This body links the bend axis of a robot's wrist to its tool axis and houses the mitre gears between them in semi-fluid grease; 400 are needed a year. From the crossing of the axes, with y along the bend axis and z toward the tool, it meets a reducer's output at y = 34 mm (62 mm pilot, eight M4 on 46 mm), a 60 x 78 x 10 mm bearing and a 65 x 80 x 8 mm seal at the side toward −y, a pinion housing 43 mm across from z = 34 to 56, and the tool reducer's seat at z = 131 (95 mm flange, 74 mm body, twelve M3 on 84 mm). It swings ±115° in a fork 94 mm wide and 106 mm deep behind the axis, carries 10 kg centred at z = 278, and takes 82 N m at the bend drive's peak.

The body hangs at the end of the arm and must hold grease, so it is a cored sand casting in A356. Its walls are 6 mm round the drum and 7 mm round the nose; the flat sides, outside the bend reducer's recess, are 12 to 14 mm, but thin to 44 − 39 = 5 mm from z = 97 to 106, beside the inner end of the tool reducer.

Round the bend axis it is a drum of 75 mm radius and 88 mm width. That leaves 3 mm to each cheek and 31 mm to the fork's floor. The nose keeps flat sides out to 106 mm from the axis, and becomes fully round only beyond the cheeks.

The bend reducer drives an 8 mm wall. At 82 N m each of its eight screws holds 82 / 0.023 / 8 = 446 N by friction, and a 4 mm pin clocks the joint.

A web from z = 33 to 47 mm carries the pinion housing and shuts the gear room toward the tool. The side toward −y is bored for the seal and, behind it, the bearing, 0.03 mm over size for retaining compound.

Two M10 x 1 ports, for filling and draining, face the fork's floor within 30° when the tool is bent 60° toward −x. With the wrist straight, one of them opens toward −x, clear of the floor.

The model, in build123d:

```python
"""Wrist body. J5 is the bend axis, along y, and J6 the tool axis, along z."""

import functools
import math
from collections import namedtuple
from types import SimpleNamespace as Sizes
from build123d import *

STOCK = 3  # on the machined faces of castings
LEAD = 0.8  # lead-in chamfer of bores and spigots
REAM_STOCK, REAM_DEEPER = 0.2, 1.5  # a dowel hole is drilled smaller and deeper
TAP_ROOM = 2  # pitches of drilled hole under a thread
BOND = 0.03  # room for the retaining compound round a bearing
PITCH = {2: 0.4, 3: 0.5, 4: 0.7, 5: 0.8, 6: 1, 8: 1.25, 10: 1.5, 12: 1.75}
CLEAR = {2: 2.4, 3: 3.4, 4: 4.5, 5: 5.5, 6: 6.6, 8: 9, 10: 11, 12: 13.5}
CORE = {3: 2.5, 4: 3.3, 5: 4.2, 6: 5, 8: 6.8, 10: 8.5, 12: 10.2}
NOTCH = Sizes(wide=4, deep=5, long=9)  # at an axis's zero a 4 mm key drops into two of these, one in each link
POINT, JIG_POINT = math.tan(math.radians(20)), 0.6  # the points of a 140 and a 118 degree drill, by the radius
Holes = namedtuple("Holes", "plane spots size depth through", defaults=[False])


def polar(radius, angle):
    return radius * math.cos(math.radians(angle)), radius * math.sin(math.radians(angle))


def circle_of(pcd, count, start=0):
    return [polar(pcd / 2, start + 360 * k / count) for k in range(count)]


def corners_of(dx, dy, x=0, y=0):
    return [(x + u * dx / 2, y + v * dy / 2) for u, v in ((1, 1), (-1, 1), (-1, -1), (1, -1))]


def above(plane, z, spots, size, depth, through=False):
    """Holes that start at height z of the plane and run down."""
    return Holes(plane.offset(z), spots, size, depth, through)


def flipped(plane, z=0):
    """The plane at height z, turned over about its x axis."""
    return Plane(plane.offset(z).origin, plane.x_dir, -plane.z_dir)


def below(plane, z, spots, size, depth, through=False):
    """Holes that start at height z of the plane and run up."""
    return Holes(flipped(plane, z), [(x, -y) for x, y in spots], size, depth, through)


def places(holes, lift=0):
    return [holes.plane.location * Location((x, y, lift)) for x, y in holes.spots]


def segments(points):
    """Lines (a, b) and arcs (a, middle, b) of a closed outline. A corner (x, y, r) is rounded, or chamfered if r is negative."""
    bends = []
    for k, p in enumerate(points):
        here, r = Vector(*p[:2]), p[2] if len(p) > 2 else 0
        back, on = ((Vector(*q[:2]) - here).normalized() for q in (points[k - 1], points[(k + 1) % len(points)]))
        half = math.radians(back.get_angle(on)) / 2
        run = r / math.tan(half) if r > 0 else -r
        middle = [here + (back + on).normalized() * (r / math.sin(half) - r)] if r > 0 else []
        bends.append([here + back * run, *middle, here + on * run])
    steps = [step for bend, following in zip(bends, bends[1:] + bends[:1]) for step in (bend, [bend[-1], following[0]])]
    return [step for step in steps if (step[0] - step[-1]).length > 1e-5]


def outline(points, plane=Plane.XY):
    return plane * Face(Wire([Edge.make_line(*s) if len(s) == 2 else Edge.make_three_point_arc(*s) for s in segments(points)]))


def rounded_box(dx, dy, radius, x=0, y=0):
    return [(*p, radius) for p in corners_of(dx, dy, x, y)]


def disc(radius):
    return rounded_box(2 * radius, 2 * radius, radius)


def spin(points, plane=Plane.XY, mode=Mode.ADD, arc=360):
    """Revolves a half section (radius, height) about the plane's z axis."""
    return revolve(outline(points, Plane(plane.origin, plane.x_dir, -plane.y_dir)), Axis(plane.origin, plane.z_dir), arc, mode=mode)


def recess(plane, steps, lead=LEAD):
    """A stepped bore from the plane down: (diameter, depth) for each step, with a lead-in at each mouth."""
    points, top = [(0, 0.5), (steps[0][0] / 2 + lead, 0.5)], 0
    for d, depth in steps:
        points += [(d / 2 + lead, -top)] * bool(lead) + [(d / 2, -top - lead), (d / 2, -depth)]
        top = depth
    spin(points + [(0, -top)], plane, Mode.SUBTRACT)


def sink(section, *sets):
    """Cuts sets of holes; section gives the half section of a set."""
    tools = [Solid.revolve(outline(section(holes), Plane.XZ), 360, Axis.Z) for holes in sets]
    add([place * tool for holes, tool in zip(sets, tools) for place in places(holes)], mode=Mode.SUBTRACT)


def flat_floor(holes):
    return [(0, 0), (holes.size / 2, 0), (holes.size / 2, -holes.depth), (0, -holes.depth)]


def pilot_floor(holes, core, deeper):
    """A hole that goes on as the smaller one that was drilled for it."""
    floor = holes.depth + deeper
    return flat_floor(holes)[:3] + [(core / 2, -holes.depth), (core / 2, -floor), (0, -floor - core / 2 * POINT)]


def drill(*sets):
    """Through holes, and counterbores with a flat floor."""
    sink(flat_floor, *sets)


def tap(*sets):
    sink(lambda holes: flat_floor(holes) if holes.through else pilot_floor(holes, CORE[holes.size], TAP_ROOM * PITCH[holes.size]), *sets)


def ream(*sets):
    sink(lambda holes: pilot_floor(holes, holes.size - REAM_STOCK, REAM_DEEPER), *sets)


def skim(plane, points):
    """Takes the stock off a pad: what lies over the plane within the outline."""
    extrude(outline(points, plane), amount=STOCK + 1, mode=Mode.SUBTRACT)


def rim_at(plane, angle, radius):
    """The plane, moved out to a rim; x looks outward."""
    return Plane(plane.location * Rot(0, 0, angle) * Pos(radius, 0))


def cut_notch(rim, sizes=NOTCH):
    """A slot with round ends about the plane's origin, from the plane down; at a rim it runs out."""
    extrude(outline(rounded_box(2 * sizes.long, sizes.wide, sizes.wide / 2), rim.offset(1)), amount=-sizes.deep - 1, mode=Mode.SUBTRACT)


def face_off(plane):
    """Takes away all that lies above the plane."""
    split(bisect_by=plane, keep=Keep.BOTTOM)


WRIST_GEAR = Sizes(od=95, flange=8, pcd=84, screws=12, screw=3, body=74, depth=25.5, out=19, length=51.5, bore=21, shaft=26,
                   carrier=62, out_pcd=46, out_screws=8, out_screw=4, end=34, in_pcd=27.5, in_screw=3)
WAVE_PIN = Sizes(d=4, length=8, out=3)  # the dowel that clocks each strain-wave output
OUT_PILOT = 2.5
CHEEK_BEARING = (60, 78, 10, 66.3)
CHEEK_SEAL = Sizes(bore=65, od=80, width=8)
PLUG_D = 10
PLUG_PITCH = 1
PLUG_THREAD = 11


def case_spots(gear, turn=0):
    return circle_of(gear.pcd, gear.screws, 180 / gear.screws + turn)


def output_spots(gear):
    return circle_of(gear.out_pcd, gear.out_screws, 180 / gear.out_screws)


def pin_hole(gear, plane):
    """In what a strain-wave unit drives, from the face that lies on its output."""
    return Holes(plane, [(gear.out_pcd / 2, 0)], WAVE_PIN.d, WAVE_PIN.out + 0.5)


BEND_AXIS = Plane((0, 0, 0), (1, 0, 0), (0, 1, 0))
WRIST_R, WRIST_SIDE, WRIST_WALL, WRIST_SWING_R = 75, 44, 6, 106
NOSE_R, COLLAR_R, COLLAR, NOSE_TIP_R, NOSE_END = 62, 65, (120, 134), 54, 149
BEND_OUT, BEND_WALL, FLANGE_SEAT = 34, 8, 131  # output face of the J5 reducer, the wall that it drives, seat of the J6 reducer
PINION_WEB = (33, 47)  # the wall that holds the J6 pinion's bearing
CHEEK_BEARING_Z = WRIST_SIDE - CHEEK_SEAL.width - 0.5 - CHEEK_BEARING[2]
CHEEK_MOUTH = 72.6  # as cored
WRIST_PORT_TURNS, WRIST_PORT_BOSS = (128, 178), (20, 13)  # grease inlet and outlet of the mitre gears' room; they face the fork's floor when the tool is bent about 60 degrees toward -x
BEND_ZERO = Sizes(r=70, turn=-65, d=4, deep=6)  # at J5's zero a 4 mm pin goes through the far cheek into the wrist
PINION_HOUSING = Sizes(od=43, lip=30, seal=48, ring=41)  # holds the J6 pinion's bearing and lip seal; its O-ring closes the web and keeps it from turning
XY = Plane.XY


def radial(plane, angle, radius, z):
    """A plane that looks outward from the axis of another."""
    return Plane(plane.location * Rot(0, 0, angle) * Pos(radius, 0, z) * Rot(0, 90, 0))


def grease_ports(ports):
    """Holes for taper plugs, drilled on into the mitre gears' room."""
    r, core = PLUG_D / 2, (PLUG_D - PLUG_PITCH) / 2
    sink(lambda port: [(0, 2), (r, 2), (r, -PLUG_THREAD), (core, -PLUG_THREAD), (core, -port.depth), (0, -port.depth - core * JIG_POINT)], *ports)


BEND_OUT_HOLES = below(BEND_AXIS, BEND_OUT - BEND_WALL, output_spots(WRIST_GEAR), CLEAR[WRIST_GEAR.out_screw], BEND_WALL, True)
FLANGE_CASE_TAPS = above(XY, FLANGE_SEAT, case_spots(WRIST_GEAR), WRIST_GEAR.screw, 7)
BEND_RECESS = WRIST_SIDE - 4.5  # floor of the cast recess that clears the heads of the J5 reducer's case screws, which reach in to y = 42; the case itself reaches y = 37, into the first of BEND_STEPS
BEND_STEPS = [(WRIST_GEAR.body + 4, BEND_RECESS - BEND_OUT - OUT_PILOT), (WRIST_GEAR.carrier, BEND_RECESS - BEND_OUT), (WRIST_GEAR.shaft + 2, BEND_RECESS - BEND_OUT + 2)]
NOSE_STEPS = [(WRIST_GEAR.od + 2, NOSE_END - FLANGE_SEAT), (WRIST_GEAR.body, NOSE_END - FLANGE_SEAT + 17)]
CHEEK_STEPS = [(CHEEK_SEAL.od, CHEEK_SEAL.width), (CHEEK_BEARING[1] + BOND, WRIST_SIDE - CHEEK_BEARING_Z)]
PINION_STEPS = [(PINION_HOUSING.od, PINION_WEB[1] - PINION_WEB[0] + 1)]
BEND_INNER_R, FLANGE_ZERO = 29, 90
BEND_PIN_HOLE = pin_hole(WRIST_GEAR, BEND_AXIS.offset(BEND_OUT))
WRIST_PIN_HOLE = above(BEND_AXIS, WRIST_SIDE, [polar(BEND_ZERO.r, BEND_ZERO.turn)], BEND_ZERO.d, BEND_ZERO.deep)
NOSE_NOTCH = rim_at(XY.offset(NOSE_END), FLANGE_ZERO, NOSE_TIP_R)
WRIST_PORTS = [Holes(radial(BEND_AXIS, turn, WRIST_R, 0), [(0, 0)], PLUG_D, WRIST_PORT_BOSS[1] + 1) for turn in WRIST_PORT_TURNS]


@functools.cache
def wrist_outside():
    with BuildPart() as wrist:
        spin([(0, 0), (WRIST_SIDE - 4, 0), (NOSE_R, 50, 30), (NOSE_R, COLLAR[0] - 2), (COLLAR_R, COLLAR[0], 1.5), (COLLAR_R, COLLAR[1], 2), (NOSE_TIP_R + 0.5, COLLAR[1] + 2, 2),
              (NOSE_TIP_R, NOSE_END + STOCK), (0, NOSE_END + STOCK)])
        for side in (BEND_AXIS, flipped(BEND_AXIS)):  # room to swing between the cheeks
            spin([(0, WRIST_SIDE), (WRIST_SWING_R, WRIST_SIDE, 4), (WRIST_SWING_R + 8, COLLAR_R + 5), (0, COLLAR_R + 5)], side, Mode.SUBTRACT)
        spin([(0, -WRIST_SIDE), (WRIST_R, -WRIST_SIDE, 6), (WRIST_R, WRIST_SIDE, 6), (0, WRIST_SIDE)], BEND_AXIS)
    return wrist.part


@functools.cache
def wrist_room():
    inner, bore, skirt = WRIST_R - WRIST_WALL, WRIST_GEAR.body / 2 - STOCK, WRIST_GEAR.od / 2 + 1 - STOCK
    way, pad, seat = PINION_HOUSING.od / 2 - STOCK, BEND_OUT - BEND_WALL - STOCK, CHEEK_MOUTH / 2
    hub = CHEEK_BEARING_Z - 3
    with BuildPart() as room:
        spin([(0, -hub), (seat + 9, -hub, 3), (seat + 12, -32, 3), (inner, -32, 6), (inner, 30, 6), (BEND_INNER_R + 8, 30, 3), (BEND_INNER_R - 3, pad), (0, pad)], BEND_AXIS)
        face_off(XY.offset(PINION_WEB[0]))
        for port in WRIST_PORTS:
            spin([(0, 0), (WRIST_PORT_BOSS[0] / 2 + 1, 0), (WRIST_PORT_BOSS[0] / 2, -WRIST_PORT_BOSS[1], 2), (0, -WRIST_PORT_BOSS[1])], port.plane, Mode.SUBTRACT)
        with BuildPart():  # in the nose
            spin([(0, PINION_WEB[1]), (NOSE_R - 14, PINION_WEB[1], 4), (NOSE_R - WRIST_WALL - 1, PINION_WEB[1] + 20, 10), (NOSE_R - WRIST_WALL - 1, FLANGE_SEAT - 16, 5),
                  (0, FLANGE_SEAT - 16)])
            Box(2 * NOSE_R, 2 * (BEND_OUT - 2), 2 * NOSE_END, mode=Mode.INTERSECT)
        spin([(0, PINION_WEB[0] - 2), (way, PINION_WEB[0] - 2), (way, FLANGE_SEAT - 40), (bore + 5, FLANGE_SEAT - 34), (bore + 5, FLANGE_SEAT - 17), (bore, FLANGE_SEAT - 14),
              (bore, FLANGE_SEAT + STOCK), (skirt, FLANGE_SEAT + STOCK), (skirt, NOSE_END + STOCK), (0, NOSE_END + STOCK)])
        spin([(0, -WRIST_SIDE), (seat, -WRIST_SIDE), (seat, -hub), (0, -hub)], BEND_AXIS)
        spin([(0, BEND_OUT + 2), (BEND_INNER_R - 3, BEND_OUT + 2), (BEND_INNER_R, BEND_RECESS), (50, BEND_RECESS), (51, WRIST_SIDE), (0, WRIST_SIDE)], BEND_AXIS)
    return room.part


@functools.cache
def make_wrist_body():
    with BuildPart() as wrist:
        add(wrist_outside())
        add(wrist_room(), mode=Mode.SUBTRACT)
        face_off(XY.offset(NOSE_END))
        recess(XY.offset(NOSE_END), NOSE_STEPS)
        recess(XY.offset(PINION_WEB[1]), PINION_STEPS)
        recess(BEND_AXIS.offset(BEND_RECESS), BEND_STEPS)
        recess(flipped(BEND_AXIS, -WRIST_SIDE), CHEEK_STEPS)
        skim(BEND_OUT_HOLES.plane, disc(BEND_INNER_R))
        cut_notch(NOSE_NOTCH)
        drill(BEND_OUT_HOLES)
        ream(BEND_PIN_HOLE, WRIST_PIN_HOLE)
        tap(FLANGE_CASE_TAPS)
        grease_ports(WRIST_PORTS)
    return wrist.part


result = make_wrist_body()
```
